Shell of a drone's charging and sonar base, outdoors in sun and rain. Origin: floor, base's middle; y back; mm.

- Top, z 23: landing plate 200 × 200, centre (−42.5, −2.5); sonar lid 76 × 191, R9, centre (102.5, −2.5), gasket 1.7–4.7 inside its edge.
- From the lid's centre: board 56.4 wide, y −80 to 85.6 (90.2 within x ±13.3), borne at z 22 only along x ±27.4 and at (2.15, −51.85), (−2.15, −26.05), (2.15, 4.05), (−2.15, 29.85). 2.2 screws: (±30.8, ±21), (±30.8, ±66), (±16, ±88.3). Emitters Ø9.9, x ±8, ±24, y −85.4, from a board 56.4 wide, y −92 to −66, top z 16.8. Plug and socket 4.3 × 18.3 at (−22.6, 74).
- Under the plate's centre: 158 square board, top z 16; 2.2 screws at (±71, ±71) and six on R50 from 0°, through coil eyes; coils to z 19.9.
- Cover: in the shell's foot, z 5; rim 287.2 × 197.2 up to z 9.2, seal gap 1.7 at z 7.4; 2.9 screws (±46, ±93.5), (±138, ±93.5), seats z 9.8.
- Rear: M8 bushes, flat 3.4 toward +x, x 2 and −87, z 15.1, grip 3.7.

5,000 yearly.

Sun and rain outdoors call for ASA, and the many seats on one shell for injection moulding. The top is 2 mm thick and the walls 2.5 mm, which leaves 1.2 mm of the bushes' grip spare. Ribs 1.3 mm thick and 6 mm deep stiffen the top and go round the coil board.

Under the lid the floor is sunk to z 18.8. Two ledges and four posts rise from it to z 22 and touch the board only where allowed. Ribs 8 mm deep back the posts. The floor's underside, at z 16.8, is the emitter board's seat, with four round holes for the cans and a 7 × 22 mm window for the plug.

Bosses for the coil board are 5 mm across with 1.7 mm pilots, and six of them pass through the coils' eyes. The cover's bosses are 6.3 mm. A flared lead-in at the foot lets the seal enter without rolling. Everything draws vertically with draft, except the two D-holes, which need one slide.

The part in CadQuery (millimetres):

```python
"""Housing."""

import math
import cadquery as cq

DRAFT = 1
QUARTERS = {"front left": (1, 1), "front right": (1, -1), "rear right": (-1, -1), "rear left": (-1, 1)}
EMITTER_D = 9.9
EMITTER_H = 7.1
BASE_W, BASE_D, BASE_Z, BASE_TOP, BASE_CORNER = 295, 205, 5, 23, 5
TOP_T, WALL_T, ROOM_CORNERS, LEAD_IN, RIB_T, RIB_H = 2, 2.5, (4, 6), 1, 1.3, 6
PLATE_W = 200
PLATE_AT = (-42.5, -2.5)
PANEL_W, PANEL_L, PANEL_R, PANEL_TOP, PANEL_AT = 76, 191, 9, 26, (102.5, -2.5)
PANEL_WALL = 1.6
SKIRT_T = 1.1
CLOTH_T = 0.4
MIC_COLUMNS, MIC_ROWS, MIC_PITCH, ARRAY_Y = 12, 32, 4.3, -11  # half a wave at 40 kHz
POST_CELLS = [(5, 6), (6, 12), (5, 19), (6, 25)]  # column and row of the four posts under the board, which leave 380 microphones
PINGERS, PINGER_PITCH, PINGER_Y = 4, 16, -85.4
SIDE_SCREWS = [(x, y) for x in (-30.8, 30.8) for y in (-66, -21, 21, 66)]
END_SCREW_Y = 88.3
GASKET_W = 3
GASKET_GAP = 0.2
ARRAY_FRONT = -80
ARRAY_BACK = 85.6
ARRAY_T = 2
ARRAY_POST_D = 2.6
LEDGE_X = 27.4
TRAY_RIB_H = 8
ARRAY_SOCKET, ARRAY_WAY = (22.6, 74), (7, 22)
PING_BOARD_L = 26
PING_BOARD_Y = -79
CONTROL_W = 158
CONTROL_T = 1
CONTROL_Z = 16
CONTROL_INSET = 8
EYE_SCREW_R = 50
BOARD_SCREW = (2.2, 6.5, 4.2, 1.8)
BOARD_BOSS_D = 5
BOARD_PILOT = 1.7
COVER_BOSS_D = 6
COVER_PILOT = 2.3
COVER_BOSS_Z = 9.8
COVER_SCREWS = [(x, y) for x in (-138, -46, 46, 138) for y in (-93.5, 93.5)]
JACK_X = 2
STOP_X = -87
JACK_Z = 15.1
JACK_D = 8
JACK_FLAT = 3.4
CEILING = BASE_TOP - TOP_T
ARRAY_Z = PANEL_TOP - CLOTH_T - PANEL_WALL  # the board lies against the panel's roof
TRAY_Z = ARRAY_Z - 0.1 - EMITTER_H  # underside of the array's tray
GASKET_INSET = CLOTH_T + SKIRT_T + GASKET_GAP
TRAY_INSET = GASKET_INSET + GASKET_W
SPREAD = (BASE_TOP - BASE_Z) * math.tan(math.radians(DRAFT))  # of the housing's walls, at their foot
ARRAY_GRID = {(i, k): ((i - (MIC_COLUMNS - 1) / 2) * MIC_PITCH, ARRAY_Y + (k - (MIC_ROWS - 1) / 2) * MIC_PITCH) for i in range(MIC_COLUMNS) for k in range(MIC_ROWS)}
PINGER_PLACES = [((k - (PINGERS - 1) / 2) * PINGER_PITCH, PINGER_Y) for k in range(PINGERS)]
REAR_SCREWS, PING_SCREWS = ([(side * PINGER_PITCH, end * END_SCREW_Y) for side in (1, -1)] for end in (1, -1))


def tan(degrees):
    return math.tan(math.radians(degrees))


def polar(radius, degrees):
    return radius * math.cos(math.radians(degrees)), radius * math.sin(math.radians(degrees))


EYE_SCREWS = [polar(EYE_SCREW_R, 60 * k) for k in range(6)]
CONTROL_SCREWS = [(sx * (CONTROL_W / 2 - CONTROL_INSET), sy * (CONTROL_W / 2 - CONTROL_INSET)) for sx, sy in QUARTERS.values()] + EYE_SCREWS


def from_below(places):
    """Places on a board whose parts face the floor, as the pieces above and below it have them."""
    return [(-x, y) for x, y in places]


def drafted(outline, z, height, draft=DRAFT):
    """A prism from an outline at z, up or down by height, that narrows on its way."""
    return cq.Workplane("XY", origin=(0, 0, z)).placeSketch(outline).extrude(height, taper=draft)


def pins(places, d, z, height, draft=DRAFT):
    """Round bosses or core pins, d across at z, up or down by height, that narrow on their way."""
    ends = d / 2, d / 2 - abs(height) * tan(draft)
    pin = cq.Solid.makeCone(*ends, abs(height), cq.Vector(0, 0, z), cq.Vector(0, 0, math.copysign(1, height)))
    return cq.Workplane("XY").pushPoints(places).eachpoint(lambda place: pin.moved(place))


def oblong(width, length, at=(0, 0), radius=0):
    shape = cq.Sketch().push([at]).rect(width, length).reset()
    return shape.vertices().fillet(radius).reset() if radius else shape


def base_plan(inset=0):
    x, y, corner = BASE_W / 2 - inset, BASE_D / 2 - inset, max(BASE_CORNER - inset * (1 - tan(22.5)), 1)
    return cq.Sketch().polygon([(-x, -y), (x, -y), (x, y - corner), (x - corner, y), (corner - x, y), (-x, y - corner), (-x, -y)])


def room_plan(inset=0):
    """The inside of the housing at its foot, less inset all round."""
    shape = cq.Sketch().rect(*(size - 2 * (WALL_T - SPREAD + inset) for size in (BASE_W, BASE_D)))
    for end, radius in zip(("<Y", ">Y"), ROOM_CORNERS):
        shape = shape.vertices(end).fillet(radius - inset).reset()
    return shape


def panel_plan(inset=0):
    return oblong(PANEL_W - 2 * inset, PANEL_L - 2 * inset, radius=PANEL_R - inset)


def flatted(play=0):
    """The section of an M8 bush, its flat toward +x."""
    return (
        cq.Sketch()
        .circle(JACK_D / 2 + play)
        .push([(JACK_FLAT + play + JACK_D / 2, 0)])
        .rect(JACK_D, JACK_D, mode="s")
        .reset()
    )


def rear_holes(length):
    """The D-holes of the power socket and the stop switch."""
    return (
        cq.Workplane("XZ")
        .workplane(offset=WALL_T + 0.2 - BASE_D / 2)
        .pushPoints([(JACK_X, JACK_Z), (STOP_X, JACK_Z)])
        .placeSketch(flatted(0.1))
        .extrude(-length)
    )


def array_tray():
    """The sunk floor under the array panel, about the panel's middle. Two ledges and four posts carry the array board, and ribs carry the posts."""
    floor, seat, posts = TRAY_Z + TOP_T, ARRAY_Z - ARRAY_T, from_below([ARRAY_GRID[cell] for cell in POST_CELLS])
    keel_front = PING_BOARD_Y + PING_BOARD_L / 2 + 1
    ribs = [oblong(PANEL_W - 2 * TRAY_INSET, RIB_T, (0, y)) for _, y in posts] + [oblong(RIB_T, ARRAY_BACK - keel_front, (0, (ARRAY_BACK + keel_front) / 2))]
    tray = drafted(panel_plan(TRAY_INSET - TOP_T), CEILING, TRAY_Z - CEILING)
    tray = tray.cut(drafted(panel_plan(TRAY_INSET), BASE_TOP, floor - BASE_TOP))
    for side in (1, -1):
        tray = tray.union(drafted(oblong(RIB_T, ARRAY_BACK - ARRAY_FRONT - 2, (side * LEDGE_X, (ARRAY_BACK + ARRAY_FRONT) / 2)), floor, seat - floor))
    tray = tray.union(pins(posts, ARRAY_POST_D, floor, seat - floor))
    for rib in ribs:
        tray = tray.union(drafted(rib, TRAY_Z, -TRAY_RIB_H, 0.7))
    return (
        tray.cut(drafted(oblong(*ARRAY_WAY, *from_below([ARRAY_SOCKET]), 1), floor, -TOP_T))  # way for the array's plug
        .cut(pins(PINGER_PLACES, EMITTER_D + 0.5, floor, -TOP_T))
        .cut(pins(SIDE_SCREWS + REAR_SCREWS + PING_SCREWS, BOARD_SCREW[0] + 0.4, floor, -TOP_T))
    )


left, right, back = -BASE_W / 2 + WALL_T / 2, PLATE_AT[0] + PLATE_W / 2 - 4, BASE_D / 2 - WALL_T / 2
beside, before = (v - CONTROL_W / 2 - 2 for v in PLATE_AT)  # the ribs go round the control board
ribs = [oblong(RIB_T, 2 * back, (x, 0)) for x in (beside, right)] + [oblong(right - left, RIB_T, ((right + left) / 2, before))]
ribs += [oblong(beside - left, RIB_T, ((beside + left) / 2, y)) for y in (-35, 0, 35)]
ribs += [oblong(RIB_T, back - abs(y) - 2, (x, math.copysign((back + abs(y) + 2) / 2, y))) for x, y in COVER_SCREWS]
control_screws = [(PLATE_AT[0] + x, PLATE_AT[1] + y) for x, y in CONTROL_SCREWS]
tray, holes = array_tray(), rear_holes(WALL_T + 1)

housing = (
    drafted(base_plan(-SPREAD), BASE_Z, BASE_TOP - BASE_Z)
    .cut(drafted(room_plan(), BASE_Z, CEILING - BASE_Z))
    .cut(drafted(room_plan(-LEAD_IN), BASE_Z, LEAD_IN + 0.5, 40))  # lead-in for the cover's seal
    .cut(drafted(panel_plan(TRAY_INSET), BASE_TOP, -TOP_T).translate((*PANEL_AT, 0)))
    .union(tray.translate((*PANEL_AT, 0)))
)
for rib in ribs:
    housing = housing.union(drafted(rib, CEILING, -RIB_H, 0.7))
housing = (
    housing.union(pins(COVER_SCREWS, COVER_BOSS_D + 0.3, CEILING, COVER_BOSS_Z - CEILING))
    .cut(pins(COVER_SCREWS, COVER_PILOT, COVER_BOSS_Z, CEILING - COVER_BOSS_Z, 0.5))
    .union(pins(control_screws, BOARD_BOSS_D, CEILING, CONTROL_Z - CEILING))
    .cut(pins(control_screws, BOARD_PILOT, CONTROL_Z, BOARD_SCREW[1] - CONTROL_T + 0.5, 0.5))
    .cut(holes)
)

result = housing
```
